When a dumbbell is lowered into its tray, a boss pushes this slider up and it draws back a spring-loaded lock pin. 120,000 a year.

Positions are with the slider pushed up. Datum: shaft axis, y up; z outward from the housing's hand-side face.

- Boss: top 47 below the axis, about 10 wide, z 7 to 15. A thumb must be able to press there too.
- Travel: 3.5 vertically. The slider must not fall out when the boss is gone.
- Guide: 11.4 wide, with its outer wall at z 24.2.
- Pin: 6 mm nose along z, 35 below the axis; body 11 wide, with a 45° ramp starting at z 16, 41 below the axis. It must move back 3.5, against 2.6 N.
- Turning teeth pass at radius 51.5, beyond z 20.7.
- Only about 11 N is available to push it.

Little force is available, so friction decides. I mould the slider in PA6, to run greased against the pin. A 45° ramp turns 3.5 mm of lift into 3.5 mm of pin travel. I estimate 5 to 6.5 N at the boss, which needs testing.

The body is 11 mm wide, 0.2 mm clear on each side in its guide. It is 2 mm thick at the top and widens down the ramp to 8 mm. At the bottom a 3 mm pad reaches back to z 5, over the boss and within reach of a thumb, away from the teeth. When the slider drops, its lowest face is 50.5 mm below the axis, and its corners are still 0.7 mm inside the teeth.

A slot 6.4 mm wide and 15.5 mm long lets the pin's nose through. Its upper end lands on the nose after 3.5 mm of fall, so the slider needs no other stop.

The part in CadQuery (millimetres):

```python
"""Lock button. Drawn pushed up by the tray's boss, on the pad that a thumb can press too. Its greased ramp drives the pin back; the slot's end stops its fall."""

from math import radians, tan
import cadquery as cq

WALL, PLAY, LEAST_DRAFT = 3, 0.2, 0.6
LOCK_R = 35
PIN_D = 6
LOCK_W = 11
LOCK_TOP = 25
LOCK_LOW = 41
GUIDE_Z, BUTTON_T, BUTTON_LOW, BUTTON_STROKE, RAMP = 24, 8, 47, 3.5, 45
PAD_Z, PAD_T = 5, 2.8  # the button's thumb pad, inboard of the index teeth
RAMP_Z = GUIDE_Z - BUTTON_T  # the ramp's foot


def band(width, low, high):
    """A rectangle centred on x, between two heights."""
    return cq.Workplane("XY", origin=(0, (low + high) / 2, GUIDE_Z)).rect(width, high - low)


def ramp(rise):
    """Room inboard of the lock's ramp, which climbs by rise from its foot, 41 below the axis."""
    top = -LOCK_LOW + rise / tan(radians(RAMP))
    return (
        cq.Workplane("ZY")
        .polyline([(0, -LOCK_LOW), (RAMP_Z, -LOCK_LOW), (RAMP_Z + rise, top), (RAMP_Z + rise, 0), (0, 0)])
        .close()
        .extrude(LOCK_W, both=True)
    )


body = band(LOCK_W, -BUTTON_LOW, -LOCK_TOP - 0.5).extrude(RAMP_Z - GUIDE_Z, taper=LEAST_DRAFT)
pad = band(LOCK_W, -BUTTON_LOW, PAD_T + PLAY - BUTTON_LOW).extrude(PAD_Z - GUIDE_Z, taper=LEAST_DRAFT)
slot = (
    cq.Workplane("XY", origin=(0, (WALL - BUTTON_LOW - LOCK_R + PIN_D / 2 + BUTTON_STROKE) / 2, GUIDE_Z))
    .slot2D(BUTTON_LOW - WALL - LOCK_R + PIN_D / 2 + BUTTON_STROKE, PIN_D + 2 * PLAY, 90)
    .extrude(RAMP_Z - GUIDE_Z, taper=-LEAST_DRAFT)
)

result = body.union(pad).cut(ramp(BUTTON_T - 2)).cut(slot)
```
